- Carries the pitch drive of a toy aircraft's camera and one end of the camera head's pivot.
- Datum: the pivot's axis; x outward from the head's mid-plane, y rearward, z up.
- Head: side at x = 8.2; pivot 4.6 mm in diameter. An O-ring (bore 4.5, cord 1.0; NBR of 70 Shore A, coated with silicone damping grease) must centre it and drag with about 3 mN·m.
- Idler pin: 1.5 in diameter, 4 long, at y = 9.8.
- Gear motor: at y = 17.6, front face at x = 8.4, body toward -x. Gearbox 6.0 in diameter and 6 long, with a flat 2.6 behind its axis; shaft 2.0.
- Gears: x = 9.7 to 11.2. A cover's inner face lies at x = 11.4.
- Frame: a notch for a 1.2 plate, its floor at z = -5.6 and its front end at y = -4.6; a boss for a 1.4 screw at x = 5.6, y = 23.7, top at z = -0.55.
- Idler load: 5 N, 10 at worst.
- Quantity: 200,000 a year.

The gears mesh properly only if three axes keep their distances, so one ABS plate, 1.2 mm thick, holds all three. Nobody adjusts anything in assembly.

The motor presses into a sleeve 6 mm long, whose bore tapers from 6.06 mm to just under 6 and has a flat against turning. The idler's pin stands in a blind hole 0.85 mm deep. Since that is short for 10 N, the cover has to hold the pin's other end. Two spacers beside the motor set the cover 1.8 mm off the plate, and their 1.1 mm spigots locate it.

The pivot's hole is a seat 6.38 mm in diameter that squeezes the O-ring by about a ninth, enough to centre and drag. A lip holds the ring on the gear side; on the other side the head keeps it in.

A lug on the sleeve takes the screw. Its slot is open to one end, so the mould needs no slide.

The model, in build123d:

```python
"""Tilt case. About the gear motor's axis: plate above z = 0, sleeve and screw lug below it. The plate holds motor, idler and pivot at their centres.
Here z is the brief's x less 8.4, y is the brief's y less 17.6, and x points down. The y values among the constants count from a point 38.6 behind the pivot."""

import math
from build123d import *

def tan(degrees):
    return math.tan(math.radians(degrees))


WALL = 1.0
RIB_DRAFT = 0.6
CLEAR_D = 1.55
TILT_Y = -38.6
PIVOT_PLAY = 0.2
MODULE = 0.4
PINION_TEETH = 14
IDLER_TEETH = 25
WHEEL_TEETH = 24
AXLE_D = 1.5
AXLE_PRESS = 0.015
AXLE_FLOOR = 0.35
DRIVE_D = 4.6
O_RING_CORD = 1.0
DRAG_SQUEEZE = 0.11
GLAND_LIP = 0.35
IDLER_Y = TILT_Y + MODULE * (WHEEL_TEETH + IDLER_TEETH) / 2
PINION_Y = IDLER_Y + MODULE * (IDLER_TEETH + PINION_TEETH) / 2
GEARMOTOR_D = 6.0
GEARMOTOR_FLAT = 2.6
OUTPUT_D = 2.0
CASE_X = 8.4
CASE_Y = (-43.2, -16.4)
CASE_HALF = 5.6
PLATE_T = 1.2
COVER_X = 11.4
SLEEVE_L = 6.0
SPACER_Z = 4.3
SPACER_D = 1.8
SPIGOT_D = 1.1
CASE_SCREW, LUG_T = (5.6, -14.9), 1.1


def drafted(face, z0, z1, draft=RIB_DRAFT):
    """A face of the XY plane, drawn from z0 to z1 and narrowing on its way."""
    solid = Solid.extrude_taper(face if face.normal_at().Z > 0 else -face, Vector(0, 0, abs(z1 - z0)), draft)
    return (solid if z1 > z0 else solid.mirror(Plane.XY)).translate((0, 0, z0))


def block(x0, x1, y0, y1, z0, z1, draft=RIB_DRAFT):
    """A rib, pad or pocket that has its size at z0 and narrows toward z1."""
    return drafted(Face(Wire.make_polygon([(x0, y0), (x1, y0), (x1, y1), (x0, y1)])), z0, z1, draft)


def post(x, y, z0, z1, d, draft=RIB_DRAFT):
    """A boss, pin or hole that has diameter d at z0 and narrows toward z1."""
    plane, height = Plane((x, y, z0), z_dir=(0, 0, z1 - z0)), abs(z1 - z0)
    return Solid.make_cone(d / 2, d / 2 - height * tan(draft), height, plane) if draft else Solid.make_cylinder(d / 2, height, plane)


def turned(points):
    """An outline of (radius, z) points, revolved about z."""
    return Solid.revolve(Face(Wire.make_polygon([(r, 0, z) for r, z in points])), 360, Axis.Z)


def keyed(d, flat, z0, z1, draft=0):
    """A round with a flat toward +y."""
    return post(0, 0, z0, z1, d, draft).split(Plane((0, flat, z0), z_dir=(0, -1, -tan(draft))))


def gland(squeeze, width):
    """A bore that squeezes an O-ring onto the driven pivot: a lead-in at z = 0, and at its far end a lip that keeps the ring in."""
    seat, lip, depth = DRIVE_D / 2 + O_RING_CORD * (1 - squeeze), (DRIVE_D + PIVOT_PLAY) / 2, width - GLAND_LIP
    return turned([(0, 0), (seat + 0.2, 0), (seat, 0.2), (seat, depth), (lip, depth), (lip, width), (0, width)])


def axle_seat(floor, mouth):
    """A blind hole for the idler's pin, with a lead-in at its mouth."""
    r, lead = (AXLE_D - AXLE_PRESS) / 2, math.copysign(0.12, floor - mouth)
    return turned([(0, floor), (r, floor), (r, mouth + lead), (r + abs(lead), mouth), (0, mouth)]).translate((0, IDLER_Y - PINION_Y, 0))


outer, lug_y, lug_z, gap = GEARMOTOR_D / 2 + WALL, CASE_SCREW[1] - PINION_Y, CASE_SCREW[0] - CASE_X, COVER_X - CASE_X
with BuildPart() as case:
    with BuildSketch():
        with Locations((0, (CASE_Y[0] + CASE_Y[1]) / 2 - PINION_Y)):
            RectangleRounded(2 * CASE_HALF, CASE_Y[1] - CASE_Y[0], 1)
    extrude(amount=PLATE_T)
    add(axle_seat(AXLE_FLOOR, PLATE_T), mode=Mode.SUBTRACT)
    add([post(0, 0, 0, -SLEEVE_L, 2 * outer + 0.1), block(-LUG_T / 2 - 0.03, LUG_T / 2 + 0.03, outer - 0.4, lug_y + 2, 0, lug_z - 1.7)])
    with GridLocations(2 * SPACER_Z, 1, 2, 1):
        add([post(0, 0, PLATE_T, gap, SPACER_D, 0), post(0, 0, gap, gap + WALL, SPIGOT_D, 0)])
    add([keyed(GEARMOTOR_D + 0.06, GEARMOTOR_FLAT + 0.06, -SLEEVE_L, 0, RIB_DRAFT), turned([(0, -SLEEVE_L), (GEARMOTOR_D / 2 + 0.25, -SLEEVE_L), (0, 3.25 - SLEEVE_L)])], mode=Mode.SUBTRACT)
    add([post(0, 0, 0, PLATE_T, OUTPUT_D + 0.8, 0), gland(DRAG_SQUEEZE, PLATE_T).translate((0, TILT_Y - PINION_Y, 0))], mode=Mode.SUBTRACT)
    with BuildSketch(Plane.YZ):  # the screw's slot is open toward the draw
        with Locations((lug_y, lug_z - 2)):
            SlotCenterToCenter(4, CLEAR_D, 90)
    extrude(amount=LUG_T, both=True, mode=Mode.SUBTRACT)

result = case.part
```
